Design the cover of a spindle's terminal box. It carries the three connectors by which the machine's cables unplug. Positions count from the middle of the box, x across and y along it.

The box is 64 x 150 outside, corners 5, with M4 threads at (±26, ±69) and foam inside its rim.

- Power connector, 380 V and 28 A, at (8.5, -39): body 29.5, flange 44, M3 screws on a 35 mm square.
- Two signal connectors at (15, 8) and (15, 44): body 13.5, flange 26, M3 screws on a 20 mm square.
- Type plate, 29 x 62, at (-15, 30), with M2 screws 56 apart.

The flanges are 2 thick on gaskets squeezed to 0.8, with screws 8 long. The cover can't rely on the box for its earth and needs its own lead: an M4 x 8 screw from below, through a ring lug and a washer of 0.8 each.

Sealing is to IP55, against fine wood dust. Annual quantity is 300.

The thickness follows from the screws. The earth screw reaches 8 - 1.6 = 6.4 mm into the cover, and the connector screws 8 - 2.8 = 5.2. At 7 mm none of them comes out on the other side, so the earth screw can sit under the type plate, which hides its hole.

All these threads are tapped right through, which is simple in a plate. Thread sealant closes them against dust.

The connectors drop into round openings of 30 and 14, 0.5 larger than their bodies. The two signal connectors keep to one side and leave room beside them for the type plate.

Four 4.5 holes take the cover's own screws. Counterbores 8.5 across and 3 deep sink nearly the whole head and leave 4 mm under it.

I mill it from 6061-T6 plate to the box's outline, with a 1 mm chamfer round the top, and paint it. On the underside a circle of 12 mm round the earth hole is masked, so that the earth washer bears on bare metal. At 300 a year, drilling and milling need no special tool.

The model, in CadQuery:

```python
"""Box lid. x and y count from the spindle's axis, so the middle of the box lies at x = BOX_X; z counts up from the spindle's nose face."""

import cadquery as cq

BOX_X, BOX, BOX_R, BOX_TOP, BOX_LID_TOP = 67, (64, 150), 5, 472, 479
BOX_CORNERS = [(BOX_X + i * 26, j * 69) for i in (-1, 1) for j in (-1, 1)]
POWER, SIGNAL = (44, 35, 38, 24, 30), (26, 20, 17.5, 14, 14)  # flange, hole pitch, shell, height, cut-out
POWER_AT, SIGNAL_AT = (75.5, -39), [(82, 8), (82, 44)]
TYPE_PLATE_AT, TYPE_PLATE_PITCH = (52, 30), 56


def square_of(pitch, centre):
    return [(centre[0] + i * pitch / 2, centre[1] + j * pitch / 2) for i in (-1, 1) for j in (-1, 1)]


SOCKET_SCREWS = [p for size, at in [(POWER, POWER_AT), (SIGNAL, SIGNAL_AT[0]), (SIGNAL, SIGNAL_AT[1])] for p in square_of(size[1], at)]
TYPE_SCREWS = [(TYPE_PLATE_AT[0], TYPE_PLATE_AT[1] + s * TYPE_PLATE_PITCH / 2) for s in (-1, 1)]

lid = (
    cq.Workplane("XY", origin=(BOX_X, 0, BOX_TOP))
    .rect(*BOX)
    .extrude(BOX_LID_TOP - BOX_TOP)
    .edges("|Z")
    .fillet(BOX_R)
    .faces(">Z")
    .edges()
    .chamfer(1)
)

lid = (
    lid.faces(">Z")
    .workplane(origin=(0, 0, BOX_LID_TOP))
    # power connector
    .pushPoints([POWER_AT])
    .hole(POWER[4])
    # lid screws
    .pushPoints(BOX_CORNERS)
    .cboreHole(4.5, 8.5, 3)
    # connector screws
    .pushPoints(SOCKET_SCREWS)
    .hole(3)
    # type plate screws
    .pushPoints(TYPE_SCREWS)
    .hole(2)
    # earth stud, under the type plate
    .pushPoints([TYPE_PLATE_AT])
    .hole(4)
    # signal connectors
    .pushPoints(SIGNAL_AT)
    .hole(SIGNAL[4])
)

result = lid
```
